Rows of small bumpers protect the sides of a 1.4 kg portable instrument when it is knocked or falls 0.76 m. This is the bumper for one pocket.

- The pocket is a parallelogram 5.4 mm high. Its top and bottom edges are 4.65 mm long, and its ends lean 4 mm in 5.2 mm. Corner radius 0.8 mm, depth 0.8 mm, flat floor.
- Seen from outside, half of the pockets lean to the left and half to the right. One part must serve both.
- Pockets follow each other at 9.3 mm.
- The bumper must stand at least 1 mm out of its pocket, so that the hard case does not touch first.
- It must not catch on clothing or peel off.
- Outdoors, -10 to 50 °C.
- Twelve per instrument, 36,000 a year.

One part has to fit pockets that lean both ways, so both of its faces must be alike: turned over, the pad leans the other way. I therefore put the same 0.4 mm chamfer round both faces. Outside, it keeps the edge from catching; inside, it leaves room for surplus glue.

The outline is the pocket's less 0.1 mm all round, 5.2 mm high with 0.7 mm corners. At 2.5 mm thick, the pad stands 1.7 mm out of the 0.8 mm pocket. Squeezed by 1 mm, it still keeps the case 0.7 mm off the ground.

EPDM rubber suits the weather and the cold. The pads are compression-moulded, many in one tool, which parts at half the thickness. How much of a fall they soften is to be tested on the whole instrument.

The model, in CadQuery:

```python
"""Small pad."""

import cadquery as cq

PAD_T = 2.5
PAD_H = 5.2


def slanted(length):
    """Outline, this length over its ends; seen from +X, it leans to the left."""
    return [(-length / 2, PAD_H / 2), (length / 2 - 4, PAD_H / 2), (length / 2, -PAD_H / 2), (4 - length / 2, -PAD_H / 2)]


outline = slanted(8.4)

result = (
    cq.Workplane("YZ")
    .workplane(offset=-PAD_T / 2)
    .polyline(outline)
    .close()
    .extrude(PAD_T)
    .edges("|X")
    .fillet(0.7)
    .faces("<X or >X")
    .edges()
    .chamfer(0.4)
)
```
